- Inside a dry electronics cylinder of 244 mm bore, a shelf rests on soft thermal pads. This part must stop the shelf from rising, so that the pads stay squeezed from 5 to 3.5 mm.
- Datum: the cylinder's axis. The shelf's top lies 62 mm below it; the shelf is 196 mm wide and 4.76 mm thick.
- M4 x 16 screws come up through the shelf, 91 mm either side of the middle.
- Lengthwise there is 23 mm free between the electronic units.
- Wire bundles must pass along above the shelf.
- The shelf slides into the cylinder with this part fitted.
- At depth the bore's radius shrinks by about 0.5 mm; the pads can give further.
- 24 a year.

The only thing to push against is the top of the bore, so the part is an arch that stands on the shelf and touches the roof. Its outer radius is 121.9 mm, 0.1 less than the bore's, so it slides in yet lets the shelf rise hardly at all. When the bore shrinks at depth, it presses arch and shelf down and the pads absorb it.

I rout it from acetal slab, which slides on the bore without scoring it and insulates if a wire touches. At 16 mm thick it leaves 3.5 mm to the units on either side.

The legs are 14 mm wide and stand at the shelf's edges, where each takes an M4 screw from below, 11 mm deep. Between them is a window 168 mm wide for the wires. The crown is 20 mm deep, and 20 mm radii blend it into the legs.

The part in build123d (millimetres):

```python
"""Chassis brace. Stands on the shelf and bears on the top of the bore, so that the pads under the shelf stay squeezed. The leads pass through it."""

import math
from build123d import *

TUBE_BORE = 244
CHASSIS_T = 4.76
CHASSIS_Y = -62
CHASSIS = (196, 430)
BRACE_AT, BRACE, BRACE_PLAY = 226.5, (14, 20, 16), 0.1      # the arch: its middle along the shelf; width of its legs and of its crown, thickness; its play in the bore's radius
PITCH = {2.5: 0.45, 3: 0.5, 4: 0.7, 5: 0.8, 6: 1, 8: 1.25, 10: 1.5, 12: 1.75, 16: 2}
SIDES = (1, -1)                                     # port, starboard


def facing(at, out):
    """A place on a face: its z points out of the work."""
    return Location(Plane(origin=at, z_dir=out))


def contour(points):
    return Face(Wire.make_polygon([(r, 0, z) for r, z in points]))


def sink(piece, outline, **hole):
    """Cuts a hole at each current place, and notes it on the piece for the drilling programs."""
    for place in Locations(Location()).locations:
        piece.__dict__.setdefault("holes", []).append(dict(hole, at=place.position, along=-Plane(place).z_dir))
    add(Solid.revolve(contour([(0, outline[0][1]), *outline]), 360, Axis.Z), mode=Mode.SUBTRACT)


def tapped(piece, thread, reach, through=0):
    """A tapped hole for a screw that goes reach into it; through is the thickness where the drill breaks out."""
    d, pitch = thread if isinstance(thread, tuple) else (thread, PITCH[thread])
    core = round(d - pitch, 1) if d < 13 else round(2 * (d - pitch)) / 2
    length = min(reach + 2 * pitch, through or math.inf)
    depth = through or length + 2 * pitch
    floor = [(core / 2, -length), (core / 2, -depth)] * (depth > length) + [(0, -depth - 0.18 * core * (not through))]
    sink(piece, [(d / 2, 0), (d / 2, -length), *floor], d=core, depth=depth, blind=not through, tap=d, pitch=pitch, length=length)


def finished(piece):
    piece.part.holes = getattr(piece, "holes", [])
    return piece.part


BRACE_SEATS = [facing((s * (CHASSIS[0] - BRACE[0]) / 2, CHASSIS_Y - CHASSIS_T, BRACE_AT), (0, -1, 0)) for s in SIDES]

leg, crown, thickness = BRACE
radius = TUBE_BORE / 2 - BRACE_PLAY
with BuildSketch() as window:
    Circle(radius - crown)
    Rectangle(CHASSIS[0] - 2 * leg, TUBE_BORE, mode=Mode.INTERSECT)
    fillet(window.vertices(), 20)
    Rectangle(CHASSIS[0] - 2 * leg, TUBE_BORE, align=(Align.CENTER, Align.MAX))
with BuildPart() as p:
    with BuildSketch():
        Circle(radius)
        with Locations((0, CHASSIS_Y)):
            Rectangle(CHASSIS[0], TUBE_BORE, align=(Align.CENTER, Align.MIN), mode=Mode.INTERSECT)
        add(window.sketch, mode=Mode.SUBTRACT)
    extrude(amount=thickness)
    with Locations(*[facing((seat.position.X, CHASSIS_Y, thickness / 2), (0, -1, 0)) for seat in BRACE_SEATS]):
        tapped(p, 4, 11.5)

result = finished(p)
```
